The last bar of a tabletop arm linkage carries a patient's forearm support at one end and the linkage's elbow near the other. Take the support's M6 mounting bolt, which screws in from below, as zero, with x along the bar. A printed pedestal clamps the bar there in a slot 25.8 mm wide and 5.8 mm deep, reaching about 26 mm to either side; the bar's top must lie level with the slot's. An M4 screw passes through at x = 15.1, y = −1.2 mm. Pivots are clamped by M5 screws at x = 270 and 360 mm. A ball caster hangs below the second, on M5 bolts 28 mm to either side of it. A leaning patient twists the bar with 5.3 N m. We need 20 a year, for indoor use.

Twist governs, and a flat bar is weak in it, but pivots need flat faces and the slot is shallow. The choice is 6061-T6 plate, 25.4 by 6.35 mm, cut to 409.7 mm and anodised.

Plate thickness varies too much for a slot that must clamp, so the end is milled from below to 5.8 mm, as far as x = 30 mm. Away from the holes, the stress there is 5,300 / (0.28 × 25.4 × 5.8²) = 22 MPa. Over 360 mm the bar twists by about 2.3°, which is the price of so flat a section.

The bar runs 37 mm past the elbow to take the outer caster bolt. The mounting and pivot holes are tapped, M6 and M5, and the bolts that pass through get 4.5 and 5.5 mm clearance holes. All are finished in one jig. There is also a spare 6 mm hole at x = 244 mm.

The part in CadQuery (millimetres):

```python
"""Tip bar."""

import cadquery as cq

TIP_HEADING = 177
FRONT_SCREW = (-15, 59)  # the M4 screw through the bar, on the table's axes, where the M6 bolt stands at (0, TIP_Y) and the bar points along TIP_HEADING
BAR_W, BAR_T, BAR_ROUND = 25.4, 6.35, 4
LONG, SHORT = 360, 90
TIP_Y = 57
TIP_TAIL = 37
SPARE_HOLE_AT = 244
SPARE_HOLE_D = 6
TIP_END_T, TIP_END_L = 5.8, 30  # the end that the pedestal clamps is milled to this thickness from below
CASTER_PITCH = 56
CLEAR = {2: 2.4, 3: 3.4, 4: 4.5, 5: 5.5, 6: 6.6}

HALF = BAR_W / 2
START, END = -HALF, LONG + TIP_TAIL

bar = (
    cq.Workplane("XY")
    .center((START + END) / 2, 0)
    .rect(END - START, BAR_W)
    .extrude(BAR_T)
    .edges("|Z")
    .fillet(BAR_ROUND)
)

bar = (
    bar.faces(">Z")
    .workplane(origin=(0, 0, BAR_T))
    .pushPoints([(0, 0)])
    .hole(6)
    .pushPoints([(SPARE_HOLE_AT, 0)])
    .hole(SPARE_HOLE_D)
    .pushPoints([(LONG - SHORT, 0), (LONG, 0)])
    .hole(5)
    .pushPoints([(LONG - CASTER_PITCH / 2, 0), (LONG + CASTER_PITCH / 2, 0)])
    .hole(CLEAR[5])
)

tip_end = cq.Workplane("XY", origin=(START, 0, 0)).box(
    TIP_END_L - START, BAR_W, BAR_T - TIP_END_T, centered=(False, True, False)
)

front_screw_hole = (
    cq.Workplane("XY")
    .transformed(rotate=(0, 0, -TIP_HEADING))
    .moveTo(FRONT_SCREW[0], FRONT_SCREW[1] - TIP_Y)
    .circle(CLEAR[4] / 2)
    .extrude(BAR_T)
)

result = bar.cut(tip_end).cut(front_screw_hole)
```
